- First moving link of a robot thumb, between its base joint and its middle joint.
- Datum: the base joint's axis is X.
- Base joint: this link turns 85° in a fork 5.6 mm wide with cheeks of 9 mm radius. As drawn it is 72° closed, and closing turns +Y towards +Z. Behind the fork the root reaches forward to y = -4.5 between z = 12 and 16, and stops the link at 86.5°. A steel spacer, 3.5 mm outside and 5.6 mm long, must be fixed in the link.
- A 0.5 mm cord closes that joint. It arrives along +Y at z = 5.5 and ends in this link.
- Middle joint: centre at (0, 9.2, 14.5). The outer thumb runs on in the YZ plane, 26° above +Y, and its joint axis lies in the same plane, square to it. Its fork takes an equal spacer and closes by 90°.
- Two 1.2 mm sheaths enter from the root. One ends here, with its cord leaving 3 mm to the palm side of the middle joint. The other passes on behind, with a 0.7 mm sensor lead.
- A coil spring of 3.1 mm mean radius opens each joint, with its straight leg held in this link: 0.5 mm wire and an 11.5 mm leg on the base joint's -X side, 0.45 mm wire and a 6.5 mm leg at the middle joint's end nearer the base joint. The opened outer thumb rests on this link's back rim, 2° past straight.
- Loads: cords up to 94 N; a pinch of 1.5 N across the thumb, 44 mm beyond the middle joint.
- 20 a year.

A pinch across the thumb puts 1.5 × 44 = 66 N mm sideways on the middle joint. The tongue there is 5 mm thick, to use the fork's whole width with 0.3 mm free on each side. The fin in the base joint has the same thickness.

I print the link in PA12. The spacers' seats are reamed to 3.45 mm for a press fit, the cord holes are drilled and the edges tumbled round.

The fin has a 6 mm radius and a groove that holds the cord at 5.5 mm, in line with its arrival. The cord's eye and knot pocket lie in the fin's middle plane, where sideways bending doesn't strain it.

Outside, the body has a finger's section, 14 mm wide, and is hollowed to 9.3 mm radius so that it clears the cheeks by 0.3 mm. One slanted hole steps from 2 mm to 1 mm and stops the first sheath. The second sheath has a 2.4 mm way through, and the lead lies in its own channel. The palm side is cut back for the middle joint's bend.

CAD program (CadQuery, mm):

```python
"""Thumb base link. A fin in the root's fork, and square to it the tongue of the thumb's middle joint."""

import math
import cadquery as cq

GAP = 0.3
PRESS = 0.05
SMALL_BOSS = 4.6
F682 = (2, 5, 2.3, 6.1, 0.6)
MF62 = (2, 6, 2.5, 7.2, 0.6)
CORD = 0.5
CORD_HOLE = 1
GROOVE_W = 1.1
CAP_HOLE = 2
KNOT_HOLE = 2.2
LEAD_GROOVE = 1
LEAD_BEND = 2.2
BONE_R = 4
CROTCH = 4.3
SPACER_D = 3.5
GUIDE_X = 3
GUIDE_Z = 5.6
GROOVE_R = 2.4
THUMB_STOP = 0.4
WIDE_TONGUE = 5
WIDE_FORK = 5.6
WIDE_SIDE = WIDE_FORK / 2 + MF62[2]
WIDE_CHEEK = WIDE_SIDE - MF62[4]
END_GAP = 0.75
WIDE_NOTCH_R = 4
BORE_GAP = 0.25
BACK_ROOM = 6.2
OPEN_STOP, OPEN_LAND = -2, (1.2, 4.4)  # a land on a sleeve's back rim stops the next one at this angle
THUMB_VEES = (56, 38)
SLEEVE_END, SLEEVE_WAIST = (-7.8, 6.1, 14), (-7.8, 6.3, 14.1)
COIL_CLEAR = 0.45
LEG = 6.5
THUMB_WRAP, THUMB_LEGS = 75, (11.5, 8.5)
COILS = {"Return spring": (0.45, 3.1, 6, (LEG, LEG), 60),
         "Thumb spring": (0.5, 3.1, 6 + THUMB_WRAP / 360, THUMB_LEGS, 155)}
MIDDLE_POSE = 9
THUMB_RISE = 26
CHEEK_R = 9
FIN_R = 6
FIN_CORD_R = 5.5
THUMB_KNUCKLE, THUMB_LINK = (0, 9.2, 14.5), 14  # the middle joint, from the base joint; the link's length
FIN_EYE = (0, 0, 5.5)
FIN_KNOT = (0, 5.2, 4.6)
THUMB_WAYS, THUMB_WAY_D = [((GUIDE_X, 0, -4), (1.8, -3, -12)), ((-5.3, 0, -4), (-1.8, -3, -12))], 2.4  # through the thumb's base link
THUMB_LEAD_WAY = [(-2.4, -4.2, -11), (-3.5, -5.3, -4.3), (-3.5, -5.7, -1)]
FAR = 60


def sin(degrees):
    return math.sin(math.radians(degrees))


def cos(degrees):
    return math.cos(math.radians(degrees))


def tan(degrees):
    return math.tan(math.radians(degrees))


def turn(axis, degrees):
    return cq.Location((0, 0, 0), axis, degrees)


def point(frame, *xyz):
    return cq.Vector(*(frame * cq.Location(cq.Vector(*xyz))).toTuple()[0])


def block(frame, x, y, z):
    """A box between the given limits."""
    return (
        cq.Workplane(cq.Plane(frame))
        .transformed(offset=(x[0], y[0], z[0]))
        .box(x[1] - x[0], y[1] - y[0], z[1] - z[0], centered=False)
    )


def rod(start, end, diameter):
    along = cq.Vector(end) - cq.Vector(start)
    return cq.Workplane(cq.Plane(start, normal=along)).circle(diameter / 2).extrude(along.Length)


def seat(mouth, end, diameter, lead_in=0.3):
    """A bore with a lead-in chamfer at its mouth."""
    mouth, end = cq.Vector(mouth), cq.Vector(end)
    cone = cq.Solid.makeCone(diameter / 2 + lead_in, diameter / 2, lead_in, mouth, end - mouth)
    return rod(mouth, end, diameter).union(cq.Workplane(obj=cone))


def channel(points, diameter, radius):
    """A round way along a line through the points, with its corners rounded."""
    path = cq.Wire.makePolygon(points).fillet(radius)
    return cq.Workplane(cq.Plane(points[0], normal=points[1] - points[0])).circle(diameter / 2).sweep(path)


def prism(plane, corners, half):
    """A polygon on a plane, extruded to both sides of it."""
    return cq.Workplane(plane).polyline(corners).close().extrude(half, both=True)


def oval(z, back, front, width, fullness=2.3):
    """A finger's section, between an ellipse (2) and a rounded square (4)."""
    swell = lambda v: math.copysign(abs(v) ** (2 / fullness), v)
    rim = [((front + back) / 2 + (front - back) / 2 * swell(cos(a)), width / 2 * swell(sin(a)), z) for a in range(165, 525, 30)]
    return cq.Wire.assembleEdges([cq.Edge.makeSpline([cq.Vector(*p) for p in rim], periodic=True, parameters=list(range(13)))])


def beyond(start, end, share):
    """On the line through two points, this share of the way from the first to the second."""
    start, end = cq.Vector(start), cq.Vector(end)
    return start + (end - start) * share


def leg_seat(place, piece):
    """A spring's straight leg goes in from the side, wound a little further, and drops behind a lip."""
    wire, radius, _, (leg, _), _ = COILS[piece]
    floor = -wire / 2 - 0.06 - leg * wire / (6 * radius)  # a leg runs on at the coil's pitch
    return block(place, (radius - 0.7, radius + wire / 2), (-leg - 0.5, 0), (floor, COIL_CLEAR)).union(
        block(place, (radius - 1.5, radius - 0.6), (-leg - 0.5, 0), (floor, 5))
    )


THUMB_JOINT = cq.Location(THUMB_KNUCKLE) * turn((1, 0, 0), THUMB_RISE - 90)
JOINT_SIDE = cq.Plane(THUMB_JOINT * cq.Location(cq.Plane.named("XZ")))
WIDE_COIL = (
    THUMB_JOINT
    * turn((0, 1, 0), MIDDLE_POSE)
    * cq.Location(cq.Plane((0, WIDE_SIDE + COIL_CLEAR, 0), (-1, 0, 0), (0, 1, 0)))
)
ROOT_SIDE = WIDE_FORK / 2 + F682[2]
THUMB_COIL = turn((1, 0, 0), THUMB_WRAP) * cq.Location(
    cq.Plane((-ROOT_SIDE - COIL_CLEAR, 0, 0), (0, 0, -1), (-1, 0, 0))
)

# The sleeve
sections = ((-THUMB_LINK, SLEEVE_END), (-THUMB_LINK / 2, SLEEVE_WAIST), (-END_GAP, SLEEVE_END))
part = cq.Workplane(obj=cq.Solid.makeLoft([oval(z, *row).moved(THUMB_JOINT) for z, row in sections]))

# Thickens the wall round the end of the return spring's leg
spring_boss = (
    cq.Workplane(cq.Plane(WIDE_COIL))
    .center(COILS["Return spring"][1], 2 - LEG)
    .circle(SMALL_BOSS / 2)
    .extrude(1.4)
)
part = (
    part.union(spring_boss)
    .cut(prism("YZ", [(0, 0), (2.1, 9.1), (-2.1, 10.1), (1.5, 23), (-20, 23), (-20, 0)], 10))  # clears the root
    .cut(rod((-10, 0, 0), (10, 0, 0), 2 * (CHEEK_R + GAP)))
    .cut(block(THUMB_JOINT, (-BACK_ROOM, 10), (-WIDE_CHEEK - BORE_GAP, WIDE_CHEEK + BORE_GAP), (-CROTCH, 0)))
)

# On the back rim below the joint; the next sleeve lies on it when the cord is slack
edges = (-BACK_ROOM - OPEN_LAND[0], -BACK_ROOM)
top = [point(turn((0, 1, 0), OPEN_STOP), x, 0, END_GAP) for x in edges]
land = [*[(at.x, at.z) for at in top], *[(x, -END_GAP - 1) for x in edges[::-1]]]
part = part.union(prism(JOINT_SIDE, land, OPEN_LAND[1] / 2))

# The V on the palm side of the joint, and the round notches for its screw and nut
part = (
    part.cut(prism(JOINT_SIDE, [(0, 0), (10, 0), (10, -10 * tan(THUMB_VEES[0]))], 10))
    .cut(cq.Workplane(JOINT_SIDE).circle(WIDE_NOTCH_R).extrude(10, both=True))
    .cut(leg_seat(WIDE_COIL, "Return spring"))
)

# The tongue
reach = BONE_R / math.hypot(BONE_R, CROTCH)
tongue = (
    cq.Workplane(JOINT_SIDE)
    .moveTo(-BONE_R, 0)
    .lineTo(-BONE_R, -CROTCH)
    .lineTo(BONE_R, -CROTCH)
    .lineTo(BONE_R * reach, -CROTCH * reach)
    .threePointArc((0, BONE_R), (-BONE_R, 0))
    .close()
    .extrude(WIDE_TONGUE / 2, both=True)
)

# The seat of the tongue's steel spacer, which the pivot screw clamps between the inner rings, and its cord groove
spacer_seat = seat(
    point(THUMB_JOINT, 0, WIDE_TONGUE / 2, 0), point(THUMB_JOINT, 0, -WIDE_TONGUE / 2 - GAP, 0), SPACER_D - PRESS
)
neck = cq.Workplane(JOINT_SIDE).center(0, -FAR / 2).rect(2 * GROOVE_R - 0.6, FAR).extrude(GROOVE_W, both=True)
slot = (
    cq.Workplane(JOINT_SIDE)
    .circle(GUIDE_Z)
    .circle(GROOVE_R)
    .extrude(GROOVE_W / 2, both=True)
    .cut(neck)  # the neck stays solid
)
part = part.union(tongue).cut(spacer_seat).cut(slot)

# The fin, with its cord groove
fin_groove = (
    cq.Workplane("YZ").circle(FIN_R + 0.2).circle(FIN_CORD_R - CORD / 2).extrude(GROOVE_W / 2, both=True)
)
fin_root = [(0, 0), (FIN_R * cos(20), FIN_R * sin(20)), (8.2, 6.4), (4.5, 9.2), (-0.5, 10.2)]
part = (
    part.union(cq.Workplane("YZ").circle(FIN_R).extrude(WIDE_TONGUE / 2, both=True))
    .cut(fin_groove)
    .union(prism("YZ", fin_root, WIDE_TONGUE / 2))
    .cut(seat((WIDE_TONGUE / 2, 0, 0), (-WIDE_TONGUE, 0, 0), SPACER_D - PRESS))
    .cut(rod(beyond(FIN_EYE, FIN_KNOT, -0.3), FIN_KNOT, CORD_HOLE))  # cord and knot lie in the fin's middle plane, where sideways bending doesn't strain it
    .cut(rod(FIN_KNOT, beyond(FIN_EYE, FIN_KNOT, 1.7), KNOT_HOLE))
)

# The cords' ways and the thumb spring's leg
(eye, rear), (back, back_rear) = [[point(THUMB_JOINT, *p) for p in ends] for ends in THUMB_WAYS]
part = (
    part.cut(rod(beyond(eye, rear, -0.1), rear, CORD_HOLE))
    .cut(rod(beyond(eye, rear, THUMB_STOP), rear, CAP_HOLE))
    .cut(rod(beyond(back, back_rear, -0.15), back_rear, THUMB_WAY_D))
    .cut(channel([point(THUMB_JOINT, *at) for at in THUMB_LEAD_WAY], LEAD_GROOVE, LEAD_BEND))
    .cut(leg_seat(THUMB_COIL, "Thumb spring"))
)

result = part
```
